- Full-width fixed shelf for folded clothes at mid-height in a wardrobe; it also keeps the tall uprights from bowing.
- The uprights' inner faces are 782 apart. Datum: y back from their front edges, z up from the floor.
- From each upright, at z 822, stand two cam bolts (y 69 and 421) and two 8 mm dowels (y 101 and 389, 20 long). The bolts suit 15 x 12 cams centred 34 from the upright, with the bolt axis 8 from the cam's outer face.
- A 6 mm back panel passes behind, front face at y 475; it may be nailed on. It is in two halves that meet at mid-width, each also nailed to a stiff cross rail under the wardrobe's top.
- Closed doors reach back to y 16.
- Load: 15 kg spread out, for years, with no more than 4 mm of sag.
- 4,000 a year, indoors.

Sag decides this board. In 16 mm MDF, 440 deep, with 150 N of clothes and 40 N of its own weight, it sags 5 x 190 x 782³ / (384 x 3,000 x 150,187) = 2.6 mm when held only at the ends. Creep may double that to 5.2, over the limit. So the rear edge runs right up to the back panel at y 475 and is nailed to it. I expect about 3 mm in the long run, to be proved by a loading test.

The cams go in from below, out of sight. Their pockets are 12.5 deep and leave 3.5 under the upper face. The end bores lie 8 from the underside, which is mid-thickness: 30 deep for bolts and 20 for dowels. The front edge stands at y 35, well behind the doors, and is eased to 1.5 radius for hands and paint. The board is routed, end-bored and painted.

The part in CadQuery (millimetres):

```python
"""Shelf, drawn upside down: the underside is z = 0 and the upper face z = -16.

x runs from mid-width, y back from the front edges of the uprights.
"""

import cadquery as cq

WIDTH = 850
BOARD = 16
OVERHANG_END = 18
EASE = 1.5  # radius on the edges that a hand meets
HALF = WIDTH / 2 - OVERHANG_END - BOARD  # half the inside width
SHELF_FRONT = 35
BACK_Y = 475
RAIL_Y = 245
SYSTEM = 32
CAM_YS = [RAIL_Y - 5.5 * SYSTEM, RAIL_Y + 5.5 * SYSTEM]
DOWEL_YS = [CAM_YS[0] + SYSTEM, CAM_YS[1] - SYSTEM]
CAM_D = 15
CAM_H = 12
CAM_B = 34
DOWEL_D, DOWEL_L, DOWEL_IN = 8, 30, 10
CAM_POCKET = (CAM_D, CAM_H + 0.5)
BOLT_BORE = (8, 30)
DOWEL_BORE = (DOWEL_D, DOWEL_L - DOWEL_IN)
HANDS = (-1, 1)  # left, right


def span_holes(board, cam_ys=CAM_YS, dowel_ys=DOWEL_YS):
    """Of a board that spans between the sides."""
    # cam pockets
    board = (
        board.copyWorkplane(cq.Workplane("XY"))
        .pushPoints([(k * (HALF - CAM_B), y) for k in HANDS for y in cam_ys])
        .hole(*CAM_POCKET)
    )
    for k in HANDS:
        end = cq.Workplane("YZ", origin=(k * HALF, 0, -BOARD / 2))
        for (d, depth), ys in ((BOLT_BORE, cam_ys), (DOWEL_BORE, dowel_ys)):
            bores = end.pushPoints([(y, 0) for y in ys]).circle(d / 2).extrude(-k * depth)
            board = board.cut(bores)
    return board


board = (
    cq.Workplane("XY", origin=(0, SHELF_FRONT, -BOARD))
    .box(2 * HALF, BACK_Y - SHELF_FRONT, BOARD, centered=(True, False, False))
    .faces("<Y")
    .edges("|X")
    .fillet(EASE)
)

result = span_holes(board)
```
